This is the long side of a low towing robot's welded body, which weighs about 200 kg and stands on castors 745 mm either side of the middle. Heights are from the floor, lengths from the middle. Lids lie flush with the wall's top at 290 mm. The end skins follow a 200 mm arc centred at 640 mm and 133 mm up, blended into the top by a 40 mm radius; the front panels end at 845 mm. Swivelling drive wheels of 150 mm diameter, at 405 mm either side with axles 75 mm up, sweep out to the wall's inner face. At each end a scanner head, centred at 809 mm and 106 to 148 mm up, must see 180° ahead. A snap-in grip needs a 140 x 22 mm opening amidships, centred 234 mm up. Indoor use; 400 a year.

The wall is both skin and main beam, so I make it one flat piece of 3 mm S235, laser-cut and welded into the frame. Bending is worst over the wheels, where an arch 152 mm wide and 140 mm high leaves 150 mm of depth. A quarter of the weight, 490 N, acts 340 mm away: 490 × 340 / 11,250 = 15 MPa.

The arch is needed because a turning wheel would otherwise rub the sheet. At each end a slot from 110 to 155 mm up runs back to 780 mm, which is 29 mm behind the scanner's centre, so the wall stays out of its view. The slot's inner corners and the arch's feet have 4 mm radii. The lower edge stands 40 mm off the floor. Open edges are broken by 0.5 mm on both faces, because hands meet them. The sheet is too long for most mills, so this is ground.

The model, in CadQuery:

```python
"""Side wall."""

import math
import cadquery as cq

HALF_LENGTH = 845
DECK = 290
SKIRT = 40
WALL = 3
EDGE_BREAK = 0.5
UNIT_Y = 405
ARCH_R, ARCH_Z = 76, 64
SLOT_Y, SLOT_FLOOR, SLOT_ROOF = 780, 110, 155  # the slot that the scanner looks through
NOSE_R, NOSE_Y, NOSE_Z, BROW_R = 200, 640, 133, 40  # the nose's arc, its centre, and its blend into the deck
NOSE_FROM = math.degrees(math.asin((SLOT_ROOF - NOSE_Z) / NOSE_R))
NOSE_TO = math.degrees(math.asin((DECK - BROW_R - NOSE_Z) / (NOSE_R - BROW_R)))
BROW_Y = NOSE_Y + (NOSE_R - BROW_R) * math.cos(math.radians(NOSE_TO))
GRIP_L, GRIP_H, GRIP_Z = 140, 22, 234


def nose_point(angle, radius):
    return NOSE_Y + radius * math.cos(math.radians(angle)), NOSE_Z + radius * math.sin(math.radians(angle))


def is_rounded(edge):
    """The corners of the scanner's slot, and those along the skirt."""
    c = edge.Center()
    at_slot = abs(c.y - SLOT_Y) < 0.01 or abs(c.z - SLOT_FLOOR) < 0.01
    at_skirt = c.y > 1 and abs(c.z - SKIRT) < 0.01
    return at_slot or at_skirt


roof, brow = nose_point(NOSE_FROM, NOSE_R), nose_point(NOSE_TO, NOSE_R)
brow_middle = math.radians((NOSE_TO + 90) / 2)

arch = (
    cq.Workplane("YZ")
    .center(UNIT_Y, 0)
    .slot2D(2 * ARCH_Z + 2 * ARCH_R, 2 * ARCH_R, 90)
    .extrude(WALL)
)

grip = (
    cq.Workplane("XY")
    .box(WALL, GRIP_L, GRIP_H, centered=(False, True, True))
    .edges("|X")
    .fillet(2)
    .translate((0, 0, GRIP_Z))
)

wall = (
    cq.Workplane("YZ")
    .moveTo(BROW_Y, DECK)
    .lineTo(0, DECK)
    .lineTo(0, SKIRT)
    .lineTo(HALF_LENGTH, SKIRT)
    .lineTo(HALF_LENGTH, SLOT_FLOOR)
    .lineTo(SLOT_Y, SLOT_FLOOR)
    .lineTo(SLOT_Y, SLOT_ROOF)
    .lineTo(*roof)
    .threePointArc(nose_point((NOSE_FROM + NOSE_TO) / 2, NOSE_R), brow)
    .threePointArc(
        (BROW_Y + BROW_R * math.cos(brow_middle), DECK - BROW_R + BROW_R * math.sin(brow_middle)),
        (BROW_Y, DECK),
    )
    .close()
    .extrude(WALL)
    .cut(arch)
    .edges("|X")
    .filter(is_rounded)
    .fillet(4)
    .mirror("XZ", union=True)
    .faces("<X or >X")
    .edges()
    .chamfer(EDGE_BREAK)
    .cut(grip)
)

result = wall
```
